All cables from the control cabinet plug in at the back of the robot's base. Design the panel that carries the sockets there.

The base has a flat face, 234 mm wide and reaching 104 mm up from the floor. Take as datum the point in its middle, 52 mm above the floor. Four M6 threads lie at (±104, ±36). The opening spans x = ±90 and y = −38 to 22, and everything behind the panel must pass through it.

Three items go on:
- a motor socket with a 140 × 43 mm flange, a body 106 × 34 mm behind it, and four M4 screws at ±65, ±16 from its centre
- a data socket with an M20 thread and a 27 mm hexagon
- an M8 earth stud with a 13 mm hexagon.

The sockets seal themselves. Plugs are pulled by hand, among dust and splashes. 400 a year.

This is a flat plate with holes, so it is laser-cut from S235 sheet. At 232 × 92 mm it covers the opening and stays 6 mm off the floor.

The motor socket is the widest item and sits left of the middle, at (−20, −2), in a 108 × 35 mm window. The data socket and earth stud share the space to its right, at (70, −16) and (70, 11). There the data socket's hexagon clears the motor socket's flange by about 4 mm, and all three bodies lie within the opening.

The sheet is 4 mm thick. That gives the tapped M4 holes nearly six turns of thread, so the motor socket needs no nuts behind the panel. The data socket has a 20.5 mm hole and the stud a 9 mm one.

Tumbling takes off the burrs, and powder coat keeps out rust, with masking where bare metal is needed.

CAD program (build123d, mm):

```python
"""Connector panel."""

from typing import NamedTuple
from build123d import *

X, Y, Z = Vector(1, 0, 0), Vector(0, 1, 0), Vector(0, 0, 1)
CLEAR = {3: 3.4, 4: 4.5, 5: 5.5, 6: 6.6, 8: 9, 10: 11, 12: 13.5, 16: 17.5}


def corners(x, y):
    return [(x, y), (-x, y), (-x, -y), (x, -y)]


def rounded_face(points):
    """A polygon of corners (x, y) or (x, y, radius)."""
    shape = Face(Wire.make_polygon([p[:2] for p in points]))
    for x, y, radius in (p for p in points if len(p) == 3):
        shape = shape.fillet_2d(radius, [shape.vertices().sort_by_distance((x, y, 0))[0]])
    return shape


def oblong(length, width, radius, x=0, y=0):
    return [(x + u, y + v, radius) for u, v in corners(length / 2, width / 2)]


PANEL_W = 232
PANEL_H = 92
PANEL_T = 4
PANEL_HOLES = corners(104, 36)


class Plate(NamedTuple):
    """An outline with holes (diameter, places), tapped holes and windows. With `leg`, the outline ends at x = 0, where the sheet turns up."""
    thickness: float
    outline: list
    holes: list = []
    taps: list = []
    windows: list = []
    leg: "Plate" = None

    @property
    def radius(self):
        return 1.5 * self.thickness

    @property
    def leg_plane(self):
        """The leg's outer face; its x runs on from the bend."""
        outer = self.radius + self.thickness
        return Plane((outer, 0, outer), Z, -X)


MOTOR_SOCKET_AT, DATA_SOCKET_AT, EARTH_AT, SOCKET_HOLES = (-20, -2), (70, -16), (70, 11), corners(65, 16)  # size 24 B housing
CONNECTOR_PANEL = Plate(PANEL_T, oblong(PANEL_W, PANEL_H, 8), [(CLEAR[6], PANEL_HOLES), (20.5, [DATA_SOCKET_AT]), (CLEAR[8], [EARTH_AT])],
                        [(4, [(x + MOTOR_SOCKET_AT[0], y + MOTOR_SOCKET_AT[1]) for x, y in SOCKET_HOLES])], [oblong(108, 35, 3, *MOTOR_SOCKET_AT)])
sizes = CONNECTOR_PANEL

with BuildPart() as sheet:
    for flat, on in [(sizes, Plane.XY)] + [(sizes.leg, sizes.leg_plane)] * bool(sizes.leg):
        with BuildSketch(on):
            add(rounded_face(flat.outline))
            for d, places in flat.holes + flat.taps:
                with Locations(*places):
                    Circle(d / 2, mode=Mode.SUBTRACT)
            for window in flat.windows:
                add(rounded_face(window), mode=Mode.SUBTRACT)
        extrude(amount=sizes.thickness, dir=on.z_dir)
    if sizes.leg:
        edge = sheet.faces().filter_by(Plane.YZ).filter_by_position(Axis.X, -0.01, 0.01)
        revolve(edge, Axis((0, 0, sizes.radius + sizes.thickness), -Y), 90)

result = sheet.part
```
